A singing-bird box needs a rim round its lid opening, to finish the hole and seat the lid; 300 are made a year. With z = 0 on top of the 0.5 mm backing plate, the origin at the opening's centre and y to the rear, the plate's oval hole has semi-axes of 22.0 × 17.5 mm, a 0.5 mm ornamental sheet on it has a hole of 22.7 × 18.2, a fixed screen below has its top at z −1.8, and two hinge leaves fill x ±7.2 at the rear. The flat lid, an oval of 22.8 × 17.4 centred at y 0.6, hinges at y 18.4, z 0.4, lands with its underside at z 1.6 and about 0.2 N, and must touch at the front first, while at least 38 × 30 mm stays open to view in a gold-coloured top.

The rim needs a step, a rounded edge and a sloping top on an oval, which suits investment casting in brass at 300 a year; with printed wax patterns, no mould has to be paid off.

The upper ring has semi-axes of 22.5 × 18, so it clears the ornamental sheet by 0.2 mm. Below z = 0 it steps in by 0.7 to 21.8 × 17.3. That leaves 0.2 mm all round in the plate's hole for casting scatter, and a shoulder to sit on the plate. The lower part ends at z −1.5, 0.3 above the screen. The opening is 41 × 32 mm.

The top stands at z 1.6 at the front and falls by 0.3 mm toward the hinge, so a flat lid always lands on the front. The outer top edge is rounded by 0.7 mm. A gap 14.8 mm wide at the rear leaves each hinge leaf 0.2 mm. The ring is gilt to match the top.

CAD program (CadQuery, mm):

```python
"""Bezel. Its shoulder, on z = 0, sits on the backing. Its top falls toward the hinge, so that the lid always shuts on the front"""

import cadquery as cq

CASE_H = 40.4
LEDGE_H = 1.3
BEZEL_STEP = 0.7
BEZEL_RELIEF = 0.3
BACKING_T = 0.5
BACKING_Z = CASE_H + LEDGE_H
FILIGREE_Z = BACKING_Z + BACKING_T
BEZEL_A, BEZEL_B, BEZEL_W, BEZEL_Z, BEZEL_H, HINGE_GAP = 22.5, 18, 2, 40.7, 3.1, 14.8
HINGE_Y = 18.4


def oval(a, b):
    return cq.Workplane("XY").ellipse(a, b)


def hinge_notch():
    y0, y1 = 10, HINGE_Y + 1.7
    return cq.Workplane("XY").center(0, (y0 + y1) / 2).rect(HINGE_GAP, y1 - y0)


def relief():
    """All that lies above the sloping top."""
    y = 3 * (BEZEL_B - BEZEL_W)
    return (
        cq.Workplane("YZ")
        .polyline([(-y, top + BEZEL_RELIEF), (y, top - 2 * BEZEL_RELIEF), (y, 2 * BEZEL_H), (-y, 2 * BEZEL_H)])
        .close()
        .extrude(2 * BEZEL_A, both=True)
    )


top = BEZEL_Z + BEZEL_H - FILIGREE_Z
result = (
    oval(BEZEL_A, BEZEL_B)
    .extrude(top)
    .faces(">Z")
    .edges()
    .fillet(0.7)
    .union(oval(BEZEL_A - BEZEL_STEP, BEZEL_B - BEZEL_STEP).extrude(BEZEL_Z - FILIGREE_Z))
    .cut(oval(BEZEL_A - BEZEL_W, BEZEL_B - BEZEL_W).extrude(BEZEL_H, both=True))
    .cut(hinge_notch().extrude(BEZEL_H, both=True))
    .cut(relief())
)
```
